Design the dark window in the belly of a small show robot. It hides an infrared sensor, yet must let through body heat and the near infrared of two remote-control emitters.

Datum: the body's seam plane for depth, the hip axes for height y, the middle for x; mm. The chest has a recess whose flat floor, 1.5 thick, lies at depth 24. The recess's corners (x, y, radius) are (±26, 45, 14), (±22, 14, 22) and (0, 1, 20) at the floor; its sides open outwards by 0.6°. The floor has 2.4 mm screw holes at x ±17.5, y 30, and at the middle of its top edge a pocket 10 wide and 0.6 deep, from y 43 to 45, that clears a gate. The window should end flush with the chest, whose depth on the centreline is 32 at y 10, 37 at y 20, 41 at y 32 and 43 at y 46.

The sensor stands on the floor at x 0, y 28: a board 26 × 16, 6.5 high in all, with emitters 9 to each side. The robot falls on its front now and then. Indoors, 5,000 a year.

Body heat decides the material: HDPE passes it, where PC or ABS would block it. A dark grade whose pigment passes near infrared hides the sensor and serves the emitters. The double-curved front suits moulding.

The window is a cup about 48 × 41 mm, open at the back, with a 1.3 mm wall. Its rim stands on the recess's floor, so a blow goes into the chest and not the sensor. The gate, 8 mm wide, sits under the top of the rim, over the floor's pocket. At the rim the window has 0.1 mm of play all round. Its sides lean 1.3° for release, away from the recess's, so the gap seen in front is about 0.2 mm at the bottom and 0.7 mm at the top.

In front of the sensor a circle of 22 mm is thinned to 0.85 mm to lose less heat signal. It also covers both emitters, whose outer edges lie about 10.5 mm from the centre.

Two bosses at x ±17.5, y 30 stand clear of the board's ends at ±13. They take 2 mm thread-forming screws from behind, so none shows in front. The 1.5 mm pilots are 12.5 mm deep, far deeper than the screws need. With pilots of 9 mm the bosses would be solid for almost 4 mm beyond them, and over 4 mm thick behind a 1.3 mm wall, so the polyethylene would sink there and mark the front. At 12.5 mm about 1.7 mm is left in front of the pilots, and about 1.5 mm round their ends.

The model, in CadQuery:

```python
"""Belly window. Polyethylene, thinned in front of the sensor, lets body heat through."""

import math
import cadquery as cq

RIB_DRAFT = 0.6
PLAY = 0.1
TORSO = [(-10, 5, 8, 5, 2, 2), (-6, 13, 17, 12, 2.2, 2.2), (0, 21, 25, 18, 2.3, 2.6), (10, 30, 32, 23, 2.4, 3), (20, 37, 37, 25, 2.4, 3), (32, 42, 41, 26, 2.5, 3),
         (46, 46, 43, 27, 2.5, 3), (70, 49, 45, 27, 2.6, 3), (92, 48, 43, 27, 2.6, 3), (108, 45, 38, 27, 2.6, 3), (116, 41, 32, 26, 2.5, 2.7), (121, 38, 27, 24, 2.4, 2.4)]
WINDOW_OUTLINE = [(-26, 45, 14), (-22, 14, 22), (0, 1, 20), (22, 14, 22), (26, 45, 14)]
WINDOW_FLOOR = 24
PANE = 1.3
SENSOR_Z, SENSOR_PANE, WINDOW_SCREWS = 28, 0.85, [(-17.5, 30), (17.5, 30)]
SHORT_PILOT = 1.6


def contour(outline, z=0.0, inset=0.0):
    """Lines and arcs round the corners of a convex outline, drawn in by inset."""
    corners = []
    for before, (x, y, r), after in zip(outline[-1:] + outline[:-1], outline, outline[1:] + outline[:1]):
        u, v = cq.Vector(x - before[0], y - before[1]).normalized(), cq.Vector(after[0] - x, after[1] - y).normalized()
        turn = math.atan2(u.cross(v).z, u.dot(v))
        inward = cq.Vector(-(u + v).y, (u + v).x).normalized()
        tip = cq.Vector(x, y) + inward * (inset / math.cos(turn / 2))
        r = r - inset
        leg = r * math.tan(turn / 2)
        corners.append((tip - u * leg, tip + inward * (r / math.cos(turn / 2) - r), tip + v * leg))
    start = corners[-1][2]
    wire = cq.Workplane("XY", origin=(0, 0, z)).moveTo(start.x, start.y)
    for a, b, c in corners:
        wire = wire.lineTo(a.x, a.y).threePointArc(b, c)
    return wire.close().val()


def slope(degrees):
    return math.tan(math.radians(degrees))


def prism(outline, z0, z1, inset, draft):
    """An outline drawn from z0 to z1, narrowing by its draft."""
    return cq.Solid.makeLoft([contour(outline, z0, inset), contour(outline, z1, inset + abs(z1 - z0) * slope(draft))], True)


def peg(x, y, d, z0, z1, draft=RIB_DRAFT):
    """A round pin, d across at z0, that widens toward z1."""
    at = cq.Plane((x, y, z0), (0.6, 0.8, 0), (0, 0, z1 - z0))
    length = abs(z1 - z0)
    return cq.Solid.makeCone(d / 2, d / 2 + length * slope(draft), length).moved(at.location)


def running(steps):
    """The distance run at the start and after each step."""
    run = [0]
    for step in steps:
        run.append(run[-1] + step)
    return run


def passed(run, s):
    """How many of the distances in run lie at or before s."""
    return sum(1 for distance in run if distance <= s)


def arch(half, depth, fullness, origin, lean=0.0):
    """Half a superellipse, closed, on the XZ plane at origin, from +x over depth to -x; its flanks lean in for draft."""
    rises = [(math.cos(t), abs(math.sin(t)) ** (2 / fullness) if 0 < k < 400 else 0) for k in range(401) for t in [k * math.pi / 400]]
    fine = [cq.Vector((half - lean * abs(depth) * r) * math.copysign(abs(c) ** (2 / fullness), c), depth * r) for c, r in rises]
    run = running((b - a).Length for a, b in zip(fine, fine[1:]))
    spots = [(passed(run, s) - 1, s) for s in (run[-1] * k / 12 for k in range(1, 12))]
    points = [fine[0], *(fine[i] + (fine[i + 1] - fine[i]) * ((s - run[i]) / (run[i + 1] - run[i])) for i, s in spots), fine[-1]]
    ways = [cq.Vector(-lean * abs(depth), way * depth).normalized() * (run[-1] / 12) for way in (1, -1)]
    return cq.Workplane("XZ", origin=origin).spline(points, tangents=ways, parameters=list(range(13)), scale=False).close().val()


def even(rows, count):
    """Rows at even steps, on smooth curves through the given ones."""
    steps = [math.hypot(b[0] - a[0], max(abs(v - u) for u, v in zip(a[1:4], b[1:4]))) for a, b in zip(rows, rows[1:])]
    rates = [[(v - u) / h for u, v in zip(a, b)] for a, b, h in zip(rows, rows[1:], steps)]
    slopes = [rates[0], *([2 * p * q / (p + q) if p * q > 0 else 0 for p, q in zip(a, b)] for a, b in zip(rates, rates[1:])), rates[-1]]
    run, out = running(steps), []
    for s in (i * run[-1] / (count - 1) for i in range(count)):
        k = min(passed(run, s), len(steps)) - 1
        t, h = (s - run[k]) / steps[k], steps[k]
        out.append([(1 + 2 * t) * (1 - t) ** 2 * a + t * (1 - t) ** 2 * h * p + t * t * (3 - 2 * t) * b + t * t * (t - 1) * h * q for a, b, p, q in zip(rows[k], rows[k + 1], slopes[k], slopes[k + 1])])
    return out


def inner_rows(rows, wall):
    """The rows of the room behind a wall, closed at the bottom; the room runs past the open top."""
    fine = even(rows, 600)
    a, b = fine[-1], fine[-2]
    reach = fine + [[u + (u - v) * k / 10 / abs(a[0] - b[0]) for u, v in zip(a, b)] for k in range(1, 30)]
    low, high = rows[0][0] + wall, rows[-1][0] + 0.5
    out = []
    for row in even(rows, 24):
        z = low + (high - low) * (row[0] - rows[0][0]) / (rows[-1][0] - rows[0][0])
        near = [(r, math.sqrt(wall**2 - (r[0] - z) ** 2)) for r in reach if abs(r[0] - z) < wall]
        out.append([z, *(min(r[i] - back for r, back in near) for i in (1, 2, 3)), *row[4:]])
    return out


def half_skin(rows, wall=0.0):
    """The front half of a smooth body that stands along y, above its parting plane; with wall, the room in it, open on top."""
    rows, past = even(inner_rows(rows, wall) if wall else rows, 36), wall / 4
    return cq.Solid.makeLoft([arch(r[1], r[2] + past, r[4], (0, r[0], -past), slope(3)) for r in rows])


def pane_form(rows, outline, floor, inset=0.0):
    """A dark cup that stands in a recess, flush with the skin."""
    return cq.Workplane(obj=half_skin(rows, inset)).intersect(prism(outline, floor - inset, 50, PLAY + inset, draft=1.3))


room = pane_form(TORSO, WINDOW_OUTLINE, WINDOW_FLOOR, PANE)
for x, y in WINDOW_SCREWS:
    room = room.cut(peg(x, y, 4, WINDOW_FLOOR - 2, 50))

sensor = cq.Workplane(obj=half_skin(TORSO, SENSOR_PANE)).intersect(peg(0, SENSOR_Z, 22, 50, WINDOW_FLOOR))

result = pane_form(TORSO, WINDOW_OUTLINE, WINDOW_FLOOR).cut(room).cut(sensor)
for x, y in WINDOW_SCREWS:
    result = result.cut(peg(x, y, SHORT_PILOT - PLAY, WINDOW_FLOOR, WINDOW_FLOOR + 12.5, -RIB_DRAFT))  # they core the bosses almost to the front, against sink marks
```
